- Closes the rear of a robot's connector box and holds the frame that seals two cables, 20 and 16 mm thick.
- Coordinates: from the box's centre, seen from behind; y to the right, z up.
- Box rim: 326 × 149 mm outside with 3 mm corners, 13 mm wide, under a flat rubber gasket. M4 threads at (±156, ±40.5) and (±70, ±67.5).
- Split cable frame: 140 × 74 × 14 mm, centred at (−72, 2.5), with four M4 screws at ±63 and ±30 from its centre, driven from outside.
- Before that frame is fitted, the cables' plug hoods, about 93 × 40 mm end-on, must pass the lid.
- Cables pull by hand force; IP54.
- 400 a year.

The hoods must pass, yet the split frame must cover the opening. A window of 110 × 50 mm does both: it is 17 mm wider and 10 mm higher than a hood, and the frame overlaps it by 15 mm at the ends and 12 mm above and below. The 16 mm cable must go in first; the second hood then has about 1 mm to spare beside it.

I make the lid from 3 mm DC01, flat, with the rim's outline. The thickness gives the frame's M4 screws about four turns, enough for a hand's pull on the cables, so no nuts are needed inside. It also keeps the lid stiff on its gasket between screws up to 140 mm apart. Eight 4.5 mm holes match the rim's threads.

A laser cuts the outline, window and clearance holes in one pass. The four threads for the frame follow in a jig, and the lid is powder-coated.

CAD program (build123d, mm):

```python
"""Box lid. The origin is on the floor, on the robot's first axis, and x points to the rear: the box's centre is at y = 0, z = 80.5, and the lid lies from x = 483 to 486."""

import math
from typing import NamedTuple
from build123d import *

class Seat(NamedTuple):
    """A round face or bore, milled from one side down to floor; inner leaves the middle, lead chamfers the mouth at top."""
    side: str
    d: float
    floor: float
    top: float
    at: tuple = (0, 0)
    inner: float = 0
    lead: float = 0


class Flat(NamedTuple):
    """A milled face or pocket between (u0, u1, v0, v1), with the cutter's corners; edge rounds its rim."""
    side: str
    span: tuple
    floor: float
    top: float
    r: float = 10
    edge: float = 0


class Pass(NamedTuple):
    """One straight pass of an end mill from a to b; r is the radius of its corner."""
    side: str
    a: tuple
    b: tuple
    d: float
    floor: float
    top: float
    r: float = 0


class Holes(NamedTuple):
    """Like holes that start at top. kind: drill, flat (flat-bottomed), ream or tap; sink: a countersink's diameter."""
    side: str
    spots: list
    d: float
    top: float
    depth: float
    kind: str = "drill"
    through: bool = False
    sink: float = 0
    fine: float = 0
    turn: Location = Location()


def grid(us, vs):
    return [(u, v) for u in us for v in vs]


def shrunk(span, by):
    return (span[0] + by, span[1] - by, span[2] + by, span[3] - by)


SHEET, BEND_R, FRAME, PLATE = 1.5, 1.5, 3, 5  # PLATE takes threads
GASKET = 2.5
FLAT_SEAL = 1.6
PITCH = {3: 0.5, 4: 0.7, 5: 0.8, 6: 1, 8: 1.25, 10: 1.5, 12: 1.75}
CLEAR = {3: 3.4, 4: 4.5, 5: 5.5, 6: 6.6, 8: 9, 10: 11, 12: 13.5}
NECK_X = (200, 288)
PLATE_X = NECK_X[1] + GASKET
PLATE_FACE = PLATE_X + PLATE
BOX_SPAN = (-163, 163, 6, 155)
BOX_END = 486
BOX_X = (PLATE_FACE + FLAT_SEAL + FRAME, BOX_END - FRAME - FLAT_SEAL - PLATE)
CONNECTORS = [(-108, 83), (-36, 83)]  # upright, with room for a lever and fingers between them
LID_TAPS = Holes("+X", grid((-156, 156), (40, 121)) + grid((-70, 70), (13, 148)), 4, BOX_X[1] + PLATE, PLATE, "tap", True)
LID_WINDOW_AT = tuple(sum(both) / 2 for both in zip(*CONNECTORS))
LID_WINDOW = (110, 50)
SPLIT_FRAME_HOLES = grid((-63, 63), (-30, 30))
SPLIT_FRAME_TAPS = Holes("+X", [(LID_WINDOW_AT[0] + u, LID_WINDOW_AT[1] + v) for u, v in SPLIT_FRAME_HOLES], 4, BOX_END, FRAME, "tap", True)
WAYS = {"X": Vector(1, 0, 0), "Y": Vector(0, 1, 0), "Z": Vector(0, 0, 1)}
CUT = Mode.SUBTRACT


def point(axis, spot, level):
    """The point at a level along an axis; spot gives the two other coordinates, in their order."""
    return Vector(*{"X": (level, *spot), "Y": (spot[0], level, spot[1]), "Z": (*spot, level)}[axis])


def sign(side):
    return 1 if side[0] == "+" else -1


def facing(side, spot, level):
    """A place whose z points toward a side."""
    return Location(Plane(point(side[1], spot, level), WAYS["Y" if side[1] == "X" else "X"], WAYS[side[1]] * sign(side)))


def mouths(holes, above=0):
    """The place of each hole's mouth, or so far above it."""
    return [holes.turn * facing(holes.side, spot, holes.top + sign(holes.side) * above) for spot in holes.spots]


def pitch(holes):
    return holes.fine or PITCH[holes.d]


def outline(*corners):
    """A sketch through corners (u, v) or (u, v, radius)."""
    points, turns = [Vector(*c[:2]) for c in corners], []
    for k, (corner, here) in enumerate(zip(corners, points)):
        back, on = (points[k - 1] - here).normalized(), (points[(k + 1) % len(points)] - here).normalized()
        r, half = corner[2] if len(corner) > 2 else 0, math.radians(back.get_angle(on)) / 2
        if r and half < math.pi / 2 - 1e-6:
            turns.append([here + back * (r / math.tan(half)), here + (back + on).normalized() * (r / math.sin(half) - r), here + on * (r / math.tan(half))])
        else:
            turns.append([here])
    with BuildSketch() as sketch:
        with BuildLine():
            for before, turn in zip(turns[-1:] + turns, turns):
                if (turn[0] - before[-1]).length > 1e-6:
                    Line(before[-1], turn[0])
                if len(turn) > 1:
                    ThreePointArc(*turn)
        make_face()
    return sketch.sketch


def oblong(u0, u1, v0, v1, r=0):
    return outline((u0, v0, r), (u1, v0, r), (u1, v1, r), (u0, v1, r))


def centred(at, wide, high, r=0):
    return oblong(at[0] - wide / 2, at[0] + wide / 2, at[1] - high / 2, at[1] + high / 2, r)


def discs(d, *spots, bore=0):
    with BuildSketch() as sketch:
        with Locations(*(spots or [(0, 0)])):
            Circle(d / 2)
            if bore:
                Circle(bore / 2, mode=CUT)
    return sketch.sketch


def slot(a, b, wide):
    with BuildSketch() as sketch:
        SlotCenterPoint(((a[0] + b[0]) / 2, (a[1] + b[1]) / 2), b, wide)
    return sketch.sketch


def across(axis, level):
    return {"X": Plane.YZ.offset(level), "Y": Plane.XZ.offset(-level), "Z": Plane.XY.offset(level)}[axis]


def prism(axis, sketch, start, end, mode=Mode.ADD):
    """Extrudes a sketch along an axis, from one level to another."""
    return extrude(across(axis, min(start, end)) * sketch, abs(end - start), dir=WAYS[axis], mode=mode)


def turned(axis, profile, at=(0, 0), mode=Mode.ADD):
    """Revolves corners (radius, level) or (radius, level, corner radius) about an axis."""
    origin, out = point(axis, at, 0), WAYS["Y" if axis == "X" else "X"]
    return revolve(Plane(origin, out, out.cross(WAYS[axis])) * outline(*profile), Axis(origin, WAYS[axis]), mode=mode)


def hole_profile(holes):
    """A hole's half section, from its mouth down. A blind thread is drilled three pitches deeper, a blind reamed hole 2 deeper."""
    r, depth, steps = holes.d / 2, holes.depth, []
    if holes.kind == "tap" and not holes.through:
        steps, r, depth = [(r, -depth), (r - pitch(holes) / 2, -depth)], r - pitch(holes) / 2, depth + 3 * pitch(holes)
    if holes.kind == "ream" and not holes.through:
        steps, r, depth = [(r, -depth), (r - 0.1, -depth)], r - 0.1, depth + 2
    mouth = [(holes.sink / 2, 0), (holes.d / 2, (holes.d - holes.sink) / 2)] if holes.sink else [(holes.d / 2, 0)]
    tip = 0 if holes.through or holes.kind == "flat" else 0.6 * r
    return [(0, 0), *mouth, *steps, (r, -depth), (0, -depth - tip)]


def cutter(cut):
    """The solids that a seat, a flat, a pass or a set of holes takes away."""
    with BuildPart() as tool:
        if isinstance(cut, Flat):
            prism(cut.side[1], oblong(*cut.span, cut.r), cut.floor, cut.top)
            if cut.edge:
                prism(cut.side[1], oblong(*shrunk(cut.span, -cut.edge - 1), cut.r), cut.top, cut.top + sign(cut.side))
                fillet([edge for face in tool.faces() for rim in face.inner_wires() for edge in rim.edges()], cut.edge)
        elif isinstance(cut, Pass):
            prism(cut.side[1], slot(cut.a, cut.b, cut.d), cut.floor, cut.top)
            if cut.r:
                fillet(tool.faces().sort_by(Axis((0, 0, 0), WAYS[cut.side[1]] * sign(cut.side)))[0].edges(), cut.r)
        elif isinstance(cut, Seat):
            r = cut.d / 2
            mouth = [(r, cut.top - sign(cut.side) * cut.lead), (r + cut.lead, cut.top)] if cut.lead else [(r, cut.top)]
            turned(cut.side[1], [(cut.inner / 2, cut.top), (cut.inner / 2, cut.floor), (r, cut.floor), *mouth], cut.at)
        else:
            turned("Z", hole_profile(cut))
    return [tool.part.moved(place) for place in mouths(cut)] if isinstance(cut, Holes) else [tool.part]


def machine(*cuts):
    add([solid for cut in cuts for solid in cutter(cut)], mode=CUT)


def flat(axis, start, thick, sketch, *windows):
    """A flat piece with its windows."""
    with BuildPart() as part:
        prism(axis, sketch, start, start + thick)
        for window in windows:
            prism(axis, window, start, start + thick, CUT)
    return part.part


def box_lid_blank():
    return flat("X", LID_TAPS.top + FLAT_SEAL, FRAME, oblong(*BOX_SPAN, BEND_R + SHEET), discs(CLEAR[4], *LID_TAPS.spots), centred(LID_WINDOW_AT, *LID_WINDOW, 4))


with BuildPart() as part:
    add(box_lid_blank())
    machine(SPLIT_FRAME_TAPS)

result = part.part
```
